A corner post of a rocking doll cradle joins one side and one end of the bed and stands on a curved runner. Datum: centre of its foot; z up, x outward along the cradle, y towards the end rails.

- Runner: flat seat, 26 mm thick along x, with 6 mm bores, 13 deep, at x = ±6.
- Two side rails, 27 high x 16 thick, edges R3, come from -x and end at x = -9. Undersides: z = 34 and 159. Pilot holes: 3 mm, 36 deep, at z = 54 and 172.5. Parents join these with one household tool.
- End rails end at y = 13. Bores: 8 mm, 17.5 deep, at z = 44; 6 mm, 15 deep, at z = 181 and 192. The upper piece reaches z = 207.
- Loads: 200 N down on a side rail's end; 90 N pulling the upper side rail away.
- No metal within a child's reach.
- Top below z = 238.
- 10,000 a year.

The runner's 26 mm seat suggests a 26 mm square post, flush with it. Laminated bamboo strip is sawn to 218 mm, 11 mm above the highest piece it joins, and the top is eased.

Each side rail stands in a routed housing 4 mm deep, with its floor at x = -9. The housing is 0.4 mm larger than the rail, so the rail lands on it before the screw touches its 4.5 mm hole. On the rail's 10 mm flat, 200 N gives 5 MPa.

A 4 x 50 countersunk screw goes through the post and 34 mm into the rail. Its head sits at the bottom of a counterbore 6 mm deep, out of reach.

The end rails and the runner take glued dowels, 6 x 30 and 8 x 35. The holes for the end rails are 1 mm deeper than the dowels need, so that the faces close. Between dowel and screw holes 3.25 mm of wood is left at the top and 3.75 mm below.

The part in CadQuery (millimetres):

```python
"""Left post."""

import cadquery as cq

POST, POST_LENGTH = 26, 218
RAIL_T, RAIL_H = 16, 27
LOWER_Z, UPPER_Z, END_TOP_Z = 76, 201, 213  # undersides above the floor: lower rails, upper side rails, foot rail and headboard
RAIL_EASE, EASE, SMALL_EASE = 3, 1.5, 1  # edge radii
HOUSING, HOUSING_PLAY = 4, 0.4  # each side rail stands dry in a housing of the post
SEAT_Z = 42  # the post's foot above the floor
SINK_D = 8.2  # the counterbore that hides the head
SINK_DEPTH = 6
CLEAR_D = 4.5
LOWER_SCREW, UPPER_SCREW = 20, RAIL_H / 2  # above the rail's underside
SCREW_ZS = (LOWER_Z + LOWER_SCREW, UPPER_Z + UPPER_SCREW)
DOWEL_D, DOWEL_L = 6, 30  # two in each upper corner and each foot
RAIL_DOWEL_D, RAIL_DOWEL_L = 8, 35  # one in each end of a lower end rail
GLUE_ROOM = 1  # beyond a dowel's end in its second hole
TOP_DOWELS, LOWER_DOWEL = (10, 21), 10  # above the end rail's underside
FOOT_DOWELS, FOOT_BORE = (-6, 6), 18  # across the runner; depth in the post
TOP_BORE, LOWER_BORE = DOWEL_L / 2, RAIL_DOWEL_L / 2  # depths in the rails


def bore(body, face, points, d, depth):
    """Blind holes at points of the face, a plane that looks outward."""
    return body.copyWorkplane(cq.Workplane(face)).pushPoints(points).hole(d, depth)


hand = 1

part = (
    cq.Workplane("XY")
    .box(POST, POST, POST_LENGTH, centered=(True, True, False))
    .edges("|Z")
    .fillet(EASE)
    .faces(">Z")
    .edges()
    .fillet(SMALL_EASE)
)

housings = (
    cq.Workplane("YZ", origin=(-POST / 2, 0, 0))
    .pushPoints([(0, z + RAIL_H / 2 - SEAT_Z) for z in (LOWER_Z, UPPER_Z)])
    .rect(RAIL_T + HOUSING_PLAY, RAIL_H + HOUSING_PLAY)
    .extrude(HOUSING)
    .edges("|X")
    .fillet(RAIL_EASE + HOUSING_PLAY / 2)
)
part = part.cut(housings)

screws = [(0, z - SEAT_Z) for z in SCREW_ZS]
part = bore(part, cq.Plane.named("YZ", (POST / 2, 0, 0)), screws, SINK_D, SINK_DEPTH)
part = (
    part.copyWorkplane(cq.Workplane("YZ", origin=(POST / 2 - SINK_DEPTH, 0, 0)))
    .pushPoints(screws)
    .cskHole(CLEAR_D, SINK_D, 90, depth=POST)
)

# X runs up the post from its foot
end_face = cq.Plane(origin=(0, hand * POST / 2, 0), xDir=(0, 0, 1), normal=(0, hand, 0))
part = bore(part, end_face, [(END_TOP_Z + z - SEAT_Z, 0) for z in TOP_DOWELS], DOWEL_D, TOP_BORE + GLUE_ROOM)
part = bore(part, end_face, [(LOWER_Z + LOWER_DOWEL - SEAT_Z, 0)], RAIL_DOWEL_D, LOWER_BORE + GLUE_ROOM)

foot_face = cq.Plane(origin=(0, 0, 0), xDir=(1, 0, 0), normal=(0, 0, -1))
part = bore(part, foot_face, [(x, 0) for x in FOOT_DOWELS], DOWEL_D, FOOT_BORE)

result = part
```
